Behind our rack power unit hang up to eighteen equipment cords, and their weight must not work the plugs loose. Design the support they're tied to.

Take x from the unit's middle, z from its underside and distances back from the rear panel. Plugs sit in two rows, centred at z = 24 and 64, in nine columns: x = -90.25, -66.75, -43.25, -19.75, 23.75, 47.25, 70.75, 94.25 and 145.5. Their bodies fill all but z = 38.9 to 49.1 between the rows, and reach up to 55 back. The panel has M3 threads at x = -125 and 189, z = 10 and 78. Breakers begin left of x = -136. Total reach behind the panel: 130 at most.

Someone will lean on the cords or tug them with 100 N, downward or straight back, anywhere along the width. Indoors, 3,000 a year.

Only 10 mm is free between the plug rows, so the beam that spans them has to be shallow. I fold it as an inverted channel, 8 high (z = 40 to 48) and 32 deep, from 1.9 mm DC01 steel, powder coated.

At 100 N in mid-span the moment is 100 × 292/4 = 7,300 N·mm. Beside a tie slot the section modulus is about 57 mm³, which gives 128 MPa; DC01 yields at 140 or more. A flat strip of the same size, at about 19 mm³, would see 380 MPa and stay bent.

Pulled straight back, the channel bends across its 32 depth, where the modulus is about 570 mm³ and the stress 13 MPa. With the whole pull at one end, the screws sit 11 mm aside of the cheek and put up to 1,100 N·mm into it; at 30 × 1.9²/6 = 18 mm³ that is 61 MPa.

The channel starts 59 behind the panel, past the plug bodies. An upright cheek 30 high carries each end back to a foot with two 3.6 holes, and stands outside the plug columns. Each column has a pair of 3 × 10 slots, 11 apart, so one cable tie can hold its upper and lower cords.

The model, in FreeCAD:

```python
"""Cord tray. A channel between the two rows of plugs, with slots for cable ties. Its cheeks take the load to the rear panel.
y runs back from the unit's front, so the rear panel's outer face is at y = D."""

import FreeCAD as App
import Part
from FreeCAD import Vector

D = 215
H = 88
HEAVY_T = 1.9  # 14 gauge
LIP = 14
PITCH, GANG = 23.5, 4
BLOCK_XS, C19_X = (-55, 59), 145.5
CELLS = [(i - (GANG - 1) / 2) * PITCH for i in range(GANG)]
C13_XS = [x + cell for x in BLOCK_XS for cell in CELLS]
TRAY_X, TRAY_Y, TRAY_RIM, TRAY_CHEEK, TRAY_FOOT = (-114, 178), (D + 60, D + 90), 8, 30, 18
TRAY_SCREWS = [(x + s * 11, z) for x, s in zip(TRAY_X, (-1, 1)) for z in (10, H - 10)]


def block(xs, ys, zs):
    """A box between three pairs of coordinates."""
    (x0, x1), (y0, y1), (z0, z1) = sorted(xs), sorted(ys), sorted(zs)
    return Part.makeBox(x1 - x0, y1 - y0, z1 - z0, Vector(x0, y0, z0))


def rounded(box, radius, bends):
    """The box with the edge that lies farthest along each of the bends' directions filleted."""
    edges = [max(box.Edges, key=lambda edge: edge.CenterOfMass.dot(bend)) for bend in bends]
    return box.makeFillet(radius, edges)


def folded(outer, inner, bends):
    """Sheet between an outer and an inner block, with both rounded at the bends."""
    return rounded(outer, 2 * HEAVY_T, bends).cut(rounded(inner, HEAVY_T, bends))


(x0, x1), (y0, y1), half = TRAY_X, TRAY_Y, HEAVY_T / 2
low, top, relief = (H - TRAY_RIM) / 2, (H + TRAY_RIM - HEAVY_T) / 2, 2 * HEAVY_T

channel = folded(
    block((x0 + 6, x1 - 6), (y0 - half, y1 + half), (low, top + half)),
    block((x0 + 6, x1 - 6), (y0 + half, y1 - half), (low, top - half)),
    [Vector(0, -1, 1), Vector(0, 1, 1)],
)
cheeks = folded(
    block((x0 - half, x1 + half), (y0 + relief, y1 - relief), (low - TRAY_CHEEK, top + half)),
    block((x0 + half, x1 - half), (y0 + relief, y1 - relief), (low - TRAY_CHEEK, top - half)),
    [Vector(-1, 0, 1), Vector(1, 0, 1)],
)
tray = channel.fuse(cheeks)

for x, s in zip(TRAY_X, (-1, 1)):
    foot = folded(
        block((x + s * TRAY_FOOT, x - s * half), (D, D + TRAY_FOOT), (5, H - 5)),
        block((x + s * TRAY_FOOT, x + s * half), (D + HEAVY_T, D + TRAY_FOOT), (5, H - 5)),
        [Vector(-s, -1, 0)],
    )
    arm = block((x - half, x + half), (D + LIP, y0 + relief), (low - TRAY_CHEEK, low))
    tray = tray.fuse(foot).fuse(arm)

slots = [
    Part.makeBox(3, 10, HEAVY_T, Vector(x + dx - 3 / 2, (y0 + y1) / 2 - 10 / 2, top - half))
    for x in C13_XS + [C19_X]
    for dx in (-5.5, 5.5)
]
screws = [
    Part.makeCylinder(3.6 / 2, HEAVY_T, Vector(x, D, z), Vector(0, 1, 0))
    for x, z in TRAY_SCREWS
]

result = tray.removeSplitter().cut(slots + screws).removeSplitter()
Part.show(result)
```
